The tilting radar frame on an inspection robot pivots on a pin that is drawn tight to take the side play out of its hinge. Taking the hinge block's front face as zero, the pin comes through a 10 mm bore and its M8 thread ends 14 mm out; this piece goes on that thread and bears on the face. A hand holds it at the start, while a 6 mm key turns the pin from the far side until it pulls with about 6 kN. It lives in spray and silt, is handled with gloves, and five are needed a year.

It is a nut that fingers can hold, so a plain round one turned from 6061 bar does the job.

At 24 mm across and with 1 mm chamfers, it bears on the block between 10 and 22 mm diameter. That is 302 mm², so 6 kN presses with 20 MPa. The same ring keeps it from turning once it is snug: with friction of 0.15 the face resists with about 1.2 N m per kN, while the thread tries to turn it with about 0.8. So the fingers only hold it at the start, and it needs no spanner flats.

The length is 14 mm. That ends flush with the pin and gives the M8 thread 1.75 diameters of aluminium, and the thread runs right through, so no pocket beyond the pin's end holds water.

The model, in build123d:

```python
"""Hinge knob."""

from build123d import *

KNOB_D = 24
KNOB_L = 14
STAND = (Align.CENTER, Align.CENTER, Align.MIN)


def rims(part, radius, *heights):
    """The round edges of that radius about Z, at those heights."""
    rounds = part.edges().filter_by(GeomType.CIRCLE)
    return [e for e in rounds if abs(e.radius - radius) < 0.001 and any((e.arc_center - Vector(0, 0, z)).length < 0.001 for z in heights)]


with BuildPart() as knob:
    Cylinder(KNOB_D / 2, KNOB_L, align=STAND)
    chamfer(rims(knob, KNOB_D / 2, 0, KNOB_L), 1)
    Hole(4)

result = knob.part
```
